Each bridge in a rotary switch is two sprung blades, which grip two fixed knives at once. Design the blade. Radii are from the rotor axis, in mm.

- Knives: 4 thick, 90° apart, tips at radius 18. They are 6 wide there and 10 wide from radius 21.5, with edges bevelled to 2.8.
- Motion: the rotor turns 45° from Off to On, up to 8,000 times. In Off at least 5 of open gap is needed at each knife.
- Rest position: the pair stands 3.4 apart on the rotor's web.
- Spring: 4.8 diameter, pressing at radius 12.5 midway between the knives, up to 30 N.
- Room: rotor hub of radius 8.05; arc plates from radius 22.1; 4.2 from web to cap. The rotor's insulating fence can follow the blade's outline.
- Current: 125 A a pair; 14 kA fault peak.
- Production: 240,000 a year.

A straight bar between knives 90° apart would meet them askew. I give the blade a short bar beside the hub and two arms at right angles, so that in On each arm lies along its knife. The arms reach radius 21.5 mm and overlap the knives by 3.5 mm.

It is blanked from copper ETP, 3.5 mm thick, and silvered. Bar and arms are 5.5 mm wide, so a pair has 2 × 5.5 × 3.5 = 38.5 mm², or 3.2 A/mm².

The two blades carry current the same way, so a fault pulls them together onto the knives: 2×10⁻⁷ × 7,000² × 28 / 7.5 = about 37 N.

The blank's rounded side faces the knives. Its edges have a 0.4 mm radius and ride up the bevels without digging in.

In Off the arms stand about 7.9 mm from the knives. A round swelling under the spring comes within 3.1 mm of a knife's tip, so the rotor's fence has to pass between them.

CAD program (FreeCAD, mm):

```python
"""Moving blade."""

from math import radians, sin, sqrt

import FreeCAD as App
import Part
from FreeCAD import Vector

THROW = 45
BLADE, BLADE_WIDTH, BLADE_HEEL, BLADE_R, BLADE_ROLL = 3.5, 5.5, 8.3, 21.5, 0.4  # 38.5 mm2 a pair
CONTACT_SPRING_AT = 12.5
CONTACT_SPRING = dict(wire=0.8, outer=4.8, active_coils=3, free_length=6.7, fitted_length=5.6)  # 30 N on the knives


def about_x(points):
    return [*points, *[(x, -y) for x, y in reversed(points)]]


def blade_outline():
    """A bar with two arms at right angles, which run on past the tips."""
    heel, crotch, skew = BLADE_HEEL, BLADE_HEEL + BLADE_WIDTH, BLADE_WIDTH / 2 / sin(radians(THROW))
    return about_x([(crotch, crotch - skew), (BLADE_R, BLADE_R - skew), (BLADE_R - skew, BLADE_R), (heel, heel + skew)])


# The disc under the contact spring bulges out of the bar's crotch side
crotch = BLADE_HEEL + BLADE_WIDTH
spring_r = CONTACT_SPRING["outer"] / 2
half_chord = sqrt(spring_r**2 - (crotch - CONTACT_SPRING_AT) ** 2)
points = [(crotch, half_chord), *blade_outline(), (crotch, -half_chord)]
sides = Part.makePolygon([Vector(x, y, 0) for x, y in points])
bulge = Part.Arc(
    Vector(crotch, -half_chord, 0),
    Vector(CONTACT_SPRING_AT + spring_r, 0, 0),
    Vector(crotch, half_chord, 0),
)
blank = Part.Face(Part.Wire([*sides.Edges, bulge.toShape()]))

blade = blank.extrude(Vector(0, 0, BLADE))
blade = blade.common(Part.makeCylinder(BLADE_R, BLADE + 2, Vector(0, 0, -1)))
corners = [e for e in blade.Edges if abs(e.CenterOfMass.z - BLADE / 2) < 0.01]
blade = blade.makeFillet(0.8, corners)
rim = [e for e in blade.Edges if abs(e.CenterOfMass.z) < 0.01]
blade = blade.makeFillet(BLADE_ROLL, rim)  # the blank's rounded side faces the knives

result = blade
Part.show(result)
```
